The outer wing panel of a drone plugs into the inner one with a tube and a pin, which carry all bending and twisting; this part only keeps the panel from sliding off again. It bridges the joint inside the wing. On each side of the joint plane there is a 6 mm end rib, with a slot 19 mm wide and 6 mm high for this part, then a 6 mm thick wooden pad, 26 mm wide, on the lower skin, reaching from 6 to 38 mm from the joint. An M5 screw comes up through each pad, 22 mm from the joint, and stands about 5 mm above it. For transport only the inner screw is undone, from below, with no access to the back. Allow for a 200 N pull by hand along the span. 200 a year, exposed to damp.

Nobody can hold a nut inside the closed wing, so the plate itself has to carry the threads. I laser-cut it from 5 mm 6061 aluminium, tap two M5 holes 44 mm apart and anodise it. The 5 mm thickness uses all of the screw that stands above the pad, about six turns.

Strength does not set the size. Across a hole, 13 × 5 mm remains, and 200 N makes only 3 MPa there.

The plate is 18 mm wide, which leaves 6.5 mm of metal beside each thread, and 66 mm long, so each end stays on its pad. The ends are full half-rounds. They guide the plate through the slot in the inner panel's rib when the wing is pushed on, since it stays screwed to the outer panel in the van.

The model, in FreeCAD:

```python
"""Lock plate. Ties an outer wing to the inner one."""

import FreeCAD as App
import Part
from FreeCAD import Vector

THICK_PLY = 6
LOCK_PLATE = (66, 18, 5)
LOCK_PAD = (32, 26)
LOCK_X = THICK_PLY + LOCK_PAD[0] / 2  # each lock screw's pad butts on its panel's end rib


def sheet(thickness):
    """Flat pieces lie about their middle plane."""
    return -thickness / 2


length, width, thickness = LOCK_PLATE
z = sheet(thickness)
r = width / 2
x = length / 2 - r

outline = Part.Wire([
    Part.LineSegment(Vector(-x, -r, z), Vector(x, -r, z)).toShape(),
    Part.Arc(Vector(x, -r, z), Vector(x + r, 0, z), Vector(x, r, z)).toShape(),
    Part.LineSegment(Vector(x, r, z), Vector(-x, r, z)).toShape(),
    Part.Arc(Vector(-x, r, z), Vector(-x - r, 0, z), Vector(-x, -r, z)).toShape(),
])
plate = Part.Face(outline).extrude(Vector(0, 0, thickness))

for hole_x in (-LOCK_X, LOCK_X):
    plate = plate.cut(Part.makeCylinder(2.5, thickness + 2, Vector(hole_x, 0, z - 1)))  # M5

result = plate
Part.show(result)
```
